At this station the first stage of our cold head takes up heat: 40 W at about 80 K, from a radiation shield. The shield's joint plane, facing down, is the datum. The shield has a 56 mm hole and six 4.5 mm screw holes on an 88 mm circle, and is bedded on indium foil.

A steel tube, 72 mm outside with a 1 mm wall, comes from above. In it moves a displacer, 68.8 mm across at its lower end, which comes down to 13 mm above the datum. Helium leaves it 25 mm above its lower end and flows down round it. Space left below the displacer wastes gas.

A second steel tube, 34 mm outside and 32 mm bore, hangs below. At its top end the bore is coned out to 33 mm. Its sprung seal rings are lowered into it from above.

Helium reaches 27 bar, with vacuum outside; aim for a factor of 1.5 against yield. 300 a year, please.

Heat must pass from the shield to the helium with little loss, so the station is OFHC copper, turned from bar and brazed to both tubes.

A cup 78 mm across surrounds the lowest 30 mm of the upper tube, where the helium flows down. There 40 W crosses 66 cm² of 1 mm steel: 40 × 0.001 / (8 × 0.0066) = 0.8 K.

The floor is 12 mm thick, which leaves the displacer 1 mm. As a plain disc it sees 1.24 × 2.7 × 35² / 12² = 28 MPa. The hole in its middle may double that, and brazing leaves copper soft, so the factor of 1.5 isn't shown and needs a pressure test.

The lower tube has a socket 9 mm deep. Above it a cone opens from 32.6 to 36 mm and closes the sprung rings as they go in.

The shield's six M4 threads are in a 96 mm flange, 10 mm thick. They lie outside the cup, so they can be tapped through without reaching the helium.

The part in FreeCAD (millimetres):

```python
"""First station."""

from math import cos, radians, sin
import FreeCAD as App
import Part
from FreeCAD import Vector

BRAZE = 0.1
SPIGOT_H = 5
BORE_1 = 70
BORE_2 = 32
TUBE_T = 1
STATION_1_D = 96
STATION_1_PCD = 88
STATION_T = 10
STATION_FLOOR = 12
STATION_H = 42
LEAD_IN = 3


def circle(pcd, angles):
    return [(pcd / 2 * cos(radians(a)), pcd / 2 * sin(radians(a))) for a in angles]


SIX = range(0, 360, 60)
SHIELD_AT = circle(STATION_1_PCD, SIX)


def disc(d, z0, z1, at=(0, 0)):
    return Part.makeCylinder(d / 2, z1 - z0, Vector(at[0], at[1], z0))


def cylinder_mouth(d, z, flare):
    """A socket for the tube below, and a cone that leads the seal onto the tube's own."""
    z0 = z - LEAD_IN
    z1 = z0 + 0.6
    return [
        disc(d + 2 * TUBE_T + BRAZE, -SPIGOT_H, z0),
        disc(d + 0.6, z0, z1),
        Part.makeCone((d + 0.6) / 2, (d + flare) / 2, z - z1, Vector(0, 0, z1)),
    ]


p = disc(STATION_1_D, 0, STATION_T)
p = p.fuse(disc(BORE_1 + 8, 0, STATION_H)).removeSplitter()
p = p.cut(disc(BORE_1 + 2 * TUBE_T + BRAZE, STATION_FLOOR, STATION_H))
for tool in cylinder_mouth(BORE_2, STATION_FLOOR, 4):
    p = p.cut(tool)
for at in SHIELD_AT:
    p = p.cut(disc(4, 0, STATION_T, at))

result = p.removeSplitter()
Part.show(result)
```
